Under a narrow network plug, a flat steel release slider moves 3 mm and tilts slightly as it goes. One small piece must hold it to the zinc housing and stop its travel.

- Slider: 0.6 mm thick, with a slot 1.6 mm wide.
- Free play across its thickness: 0.35 mm in all, needed for the tilt.
- Housing: a drilled hole of 1.0 mm diameter, square to the face that the slider runs under. It breaks into a cable seat 2.5 mm from that face, and nothing may reach the seat.
- Room below the face: 1.6 mm.
- Load: 12.5 N along the slot, when the slider reaches its stop and draws the plug out.
- Fitted from below in one stroke, after the slider; never removed.
- Quantity: 200,000 a year.

A headed pin with a step does all of this in one stroke. The step is 1.4 mm across and 0.95 mm long: the slider's 0.6 mm plus 0.35 mm of play. It seats on the housing, so the play doesn't depend on how hard the pin is pressed.

The head, 2.3 mm across, overlaps the slot by 0.35 mm a side. With its 0.35 mm thickness the pin stands out 1.3 mm.

The knurled shank measures 1.04 mm for the 1.0 mm hole and grips by that interference. It is 2.2 mm long, which keeps its end 0.3 mm short of the cable seat. A chamfer leads it in.

At worst the load acts at the head, 0.95 mm from the shank: 12.5 x 0.95/0.098 = 121 MPa, which 304 stainless bears. At this volume the pin is cold headed from wire, and the knurl is rolled on.

The part in CadQuery (millimetres):

```python
"""Guide pin. Its knurled shank is pressed in as far as the step, which keeps the head clear of the slider."""

import cadquery as cq

S_SHEET = 0.6
PIN_HEAD_D = 2.3
PIN_HEAD_H = 0.35
TILT_PLAY = 0.35  # the slider tilts between the shell and the pin's head
PIN_D = 1
PIN_GRIP = 0.04
PIN_L = 2.2
PIN_STEP_D = 1.4
PIN_STEP_L = S_SHEET + TILT_PLAY

pin = (
    cq.Workplane("XY", origin=(0, 0, -PIN_STEP_L))
    .circle(PIN_HEAD_D / 2)
    .extrude(-PIN_HEAD_H)
    .faces("<Z")
    .edges()
    .fillet(0.2)
)
pin = pin.union(cq.Workplane("XY").circle(PIN_STEP_D / 2).extrude(-PIN_STEP_L))
pin = pin.union(cq.Workplane("XY").circle((PIN_D + PIN_GRIP) / 2).extrude(PIN_L))
pin = pin.faces(">Z").edges().chamfer(0.15)

result = pin
```
